This tray is the floor of a drone's front bay and takes the catapult's pull. Sizes in mm: x to the left, y aft from the nose.

- It rests on foam bearers at x ±71 to ±88, y 168 to 362, and x ±21 to ±31, y 122 to 200. Ahead of y 142, foam guides leave x ±48.
- Launch hook below: screw holes at x 10, y 134, 161 and 188; pull 350 N forward, at x 0 and 18 below the tray.
- Battery on top, 96 wide, to y 233; a 20 mm strap at y 217. It slides on a 0.5 mm polycarbonate liner, glued to the tray at x ±38, y 121 to 267, which keeps the screw heads from the cells. Nothing may stand up under it.
- Three foam pads, each 12 thick, fill the gap from the battery to the front divider and pass on its push at launch.
- Autopilot, 44 x 64, centred at (78, 232).
- Camera at (0, 310), body 90 x 48, looks down through a 56 mm port, under two 16 mm straps at x ±36.
- Upright dividers, 3 thick, at y 270.5 and 349.5, with tenons 24 wide.
- Leads cross underneath near (−61, 246) and (64, 288).
- 2,000 a year.

The tray must spread 350 N from three screws into soft foam, so it is one stiff sheet, glued along its bearers: plywood, 3 mm, laser cut.

Its front is 92 mm wide to pass between the guides, then widens to 160 mm over the bearers. An ear on the left, out to x 100, carries the autopilot.

Each hook screw takes 117 N forward, and the 10 mm offset from the pull adds about 65 N across at the outer two. The hook also tips: 350 N x 18 mm over the 54 mm between the outer screws adds about 117 N of downward pull at the rear one. The holes are countersunk from above, so the liner lies flat over flush heads and the battery slides freely. Countersinking needs a drilling jig after the laser.

Slots 4 mm wide take the straps close beside battery and camera. Mortises of 24.2 x 3.2 mm locate the dividers, so the battery's push at launch goes into the sheet's edge and not only into glue. Two windows of 34 x 54 mm save weight under the battery's rear end and just behind it, and two slots pass the leads.

The part in build123d (millimetres):

```python
"""Battery tray."""

import math
from functools import cache
from build123d import *

M3_CLEAR = 3.4
M3_SINK = 6.8
LEDGE = -40
PLY = 3
TRAY_HALF = 80
TRAY_END = 357
TRAY_NOSE = (46, 118, 146)
TRAY_SHOULDER = 164
BATTERY = (96, 68, 58)
BATTERY_FROM = 97
BATTERY_END = BATTERY_FROM + 2 * BATTERY[1]
BATTERY_STOP = (80, 40, 12)
BATTERY_STOPS = 3
STRAP_W, STRAP_T, STRAP_Y = 20, 1.5, 217  # the battery's strap
PAYLOAD_L = 76
PAYLOAD_STRAP_W = 16
PAYLOAD_STRAP_X = 36
PAYLOAD_Y = BATTERY_END + BATTERY_STOPS * BATTERY_STOP[2] + PLY + PAYLOAD_L / 2
TENON = 24
CAMERA = (90, 48, 33)
PORT_D = 56
HOOK_Y = 126
HOOK_T = 2
HOOK_HOLES = (8, 35, 62)
HOOK_HOLE_OUT = 11
AUTOPILOT = (44, 64, 16)
AUTOPILOT_AT = (78, 232)
HOOK = Plane((-HOOK_T / 2, HOOK_Y, LEDGE), x_dir=(0, 1, 0), z_dir=(1, 0, 0)).location
HOOK_SCREWS = [Pos((HOOK * Pos(x, 0, HOOK_HOLE_OUT)).position) for x in HOOK_HOLES]


def both(half):
    """A whole outline from its left half."""
    return [*half, *[(-x, y) for x, y in reversed(half)]]


def outline(corners, radius, grow=0.0, z=0.0):
    """A polygon that runs anticlockwise, with round corners (one radius, or one for each), grown outward."""
    points, count = [Vector(x, y, z) for x, y in corners], len(corners)
    radii, turns = radius if isinstance(radius, list) else [radius] * count, []
    for k, (p, r) in enumerate(zip(points, radii)):
        a, b = (p - points[k - 1]).normalized(), (points[(k + 1) % count] - p).normalized()
        turn = math.atan2(a.cross(b).Z, a.dot(b))
        way, outward = math.copysign(1, turn), Vector(a.Y + b.Y, -a.X - b.X).normalized()
        p, r = p + outward * (grow / math.cos(turn / 2)), r and r + way * grow
        back = r * math.tan(abs(turn) / 2)
        turns.append((p - a * back, p - outward * (way * r * (1 / math.cos(turn / 2) - 1)), p + b * back, r))
    edges = []
    for k, (start, middle, end, r) in enumerate(turns):
        edges += [Edge.make_three_point_arc(start, middle, end)] if r else []
        edges.append(Edge.make_line(end, turns[(k + 1) % count][0]))
    return Wire(edges)


def front_tray_plan():
    """It narrows toward the nose, and has an ear on the left for the autopilot."""
    (half, tip, neck), (x, y), (w, l, _) = TRAY_NOSE, AUTOPILOT_AT, AUTOPILOT
    side = [(half, tip), (half, neck), (TRAY_HALF, TRAY_SHOULDER), (TRAY_HALF, TRAY_END)]
    ear = [(TRAY_HALF, y - l / 2), (x + w / 2, y - l / 2), (x + w / 2, y + l / 2), (TRAY_HALF, y + l / 2)]
    return [*side[:3], *ear, *both(side)[3:]], 5


@cache
def battery_tray_outline():
    with BuildSketch() as plan:
        add(Face(outline(*front_tray_plan())))
        with Locations((0, STRAP_Y)), GridLocations(BATTERY[0] + STRAP_T, 0, 2, 1):
            RectangleRounded(4, STRAP_W + 0.6, 0.5, mode=Mode.SUBTRACT)  # for the battery's strap
        with Locations((0, PAYLOAD_Y)):
            Circle(PORT_D / 2, mode=Mode.SUBTRACT)
            with GridLocations(2 * PAYLOAD_STRAP_X, CAMERA[1] + STRAP_T, 2, 2):
                RectangleRounded(PAYLOAD_STRAP_W + 0.6, 4, 0.5, mode=Mode.SUBTRACT)  # for the payload's
            with GridLocations(0, PAYLOAD_L + PLY, 1, 2):
                Rectangle(TENON + 0.2, PLY + 0.2, mode=Mode.SUBTRACT)  # the dividers' mortises
        with Locations((0, 232)), GridLocations(42, 0, 2, 1):
            RectangleRounded(34, 54, 8, mode=Mode.SUBTRACT)
        with Locations((-61, 246), (64, 288)):
            SlotOverall(24, 12, rotation=90, mode=Mode.SUBTRACT)  # leads cross under the tray
    return plan.sketch


with BuildPart() as tray:
    extrude(battery_tray_outline(), amount=PLY)
    with Locations(*[Pos(0, 0, PLY - LEDGE) * place for place in HOOK_SCREWS]):
        CounterSinkHole(M3_CLEAR / 2, M3_SINK / 2, counter_sink_angle=90)

result = tray.part
```
